- Tread of one free roller in a toy car's mecanum wheel. Each car has 32, so 3.2 million are needed a year.
- Datum: the roller's middle, on its own axis; mm.
- The wheel has a radius of 40 over its rollers. Roller axes lie 32.4 from the wheel's axis, at 45 degrees to it, and the wheel should roll as a round one.
- Core: hard polypropylene, 10.6 across in the middle and 10.3 near its ends, 32 long. The sleeve must stay on it without cement.
- Hub lobes stand beyond ±16.3 along the axis.
- Loads: 1.7 N in normal driving, 7 N at worst, and 2.5 N along the axis at full thrust.
- Smooth floors, dry paving, grit.

Grip on smooth floors and a fit without cement both ask for something soft and elastic, and at 3.2 million a year it must come finished from the mould. That means injection-moulded TPE.

A straight cylinder at 45 degrees would stand out of the wheel's circle toward its ends. The sleeve is therefore a barrel: 15.2 mm across in the middle, where 32.4 + 7.6 makes the 40 mm radius, and 12.1 at the ends. The drop on the radius is (15 x 0.707)² / 72.4 = 1.55 mm.

Those are its sizes on the core. There the barrel swells, since TPE keeps its volume: moulded 15.2 mm across, its radius in the middle would grow to √(7.6² + 5.3² - 4.92²) = 7.85 mm, which would make the wheel's radius 40.25. It is therefore moulded slimmer. Its radius in the middle is √(7.6² - 5.3² + 4.92²) = 7.34 mm, or 14.7 across, and it is 11.9 across at the ends.

It is 30 mm long and leaves 1 mm of the core bare at each end, so the soft material can't rub on the lobes.

That length is still too short for a round wheel. The wheel's eight rollers stand 45 degrees apart, and each barrel carries it through only about 33 of them, so it sinks by 0.2 mm between rollers, eight times a turn. With sleeves of 26.4 mm it would sink by nearly 0.4.

No sleeve that fits between lobes at ±16.3 can close the gaps, as that takes 41.5 mm. The sleeve's ends would then be only 9.3 mm across when fitted, so the core would have to be slimmed to 7 mm and lengthened with it, and the hub's lobes would have to move out to ±21.5, on longer pins. There, lobes of the present 4.4 mm radius would reach 40.8 mm from the wheel's axis and strike the floor, so they would have to be slimmed to 3 mm, which keeps them within 39.5. Each wheel, and the car with it, would grow about 7 mm wider. The longer sleeve would need the same allowance for swelling, worked out for that core. The lead engineer must choose, before moulds are cut, between wheels that sink by 0.2 mm and wider ones with a new core, hub and pins.

The bore is 9.84 mm in the middle and 10.1 at the ends. On the core it stretches by nearly 8% in the middle, and that grip resists the push along the axis. The bore's slight waist is also its draft, as the core pins leave from both ends. The barrel's edges are rounded by 0.5 mm.

The model, in build123d:

```python
"""Roller sleeve. Its barrel follows the wheel's envelope once the bore is stretched over the core."""

from math import radians, sin
from build123d import *

WHEEL_R = 40
ROLLER_ANGLE = 45
ROLLER_D = 15.2  # on the core
ROLLER_CIRCLE = WHEEL_R - ROLLER_D / 2
SLEEVE_L = 30
CORE_D = 10.6
CORE_END_D = 10.3
LEAN = radians(ROLLER_ANGLE)

r, end, bore = ROLLER_D / 2, SLEEVE_L / 2, CORE_D / 2 - 0.25
end_r = r - (end * sin(LEAN)) ** 2 / (ROLLER_CIRCLE + WHEEL_R)
# the barrel swells on the core at constant volume, so it is moulded slimmer
r = (r ** 2 - (CORE_D / 2) ** 2 + (bore - 0.13) ** 2) ** 0.5
end_r = (end_r ** 2 - (CORE_END_D / 2) ** 2 + bore ** 2) ** 0.5
with BuildPart() as sleeve:
    with BuildSketch(Plane.XZ) as section:
        with BuildLine():
            Polyline((end_r, end), (bore, end), (bore - 0.13, 0), (bore, -end), (end_r, -end))
            ThreePointArc((end_r, -end), (r, 0), (end_r, end))
        make_face()
        fillet(section.vertices().group_by(Axis.X)[-1], 0.5)
    revolve(axis=Axis.Z)

result = sleeve.part
```
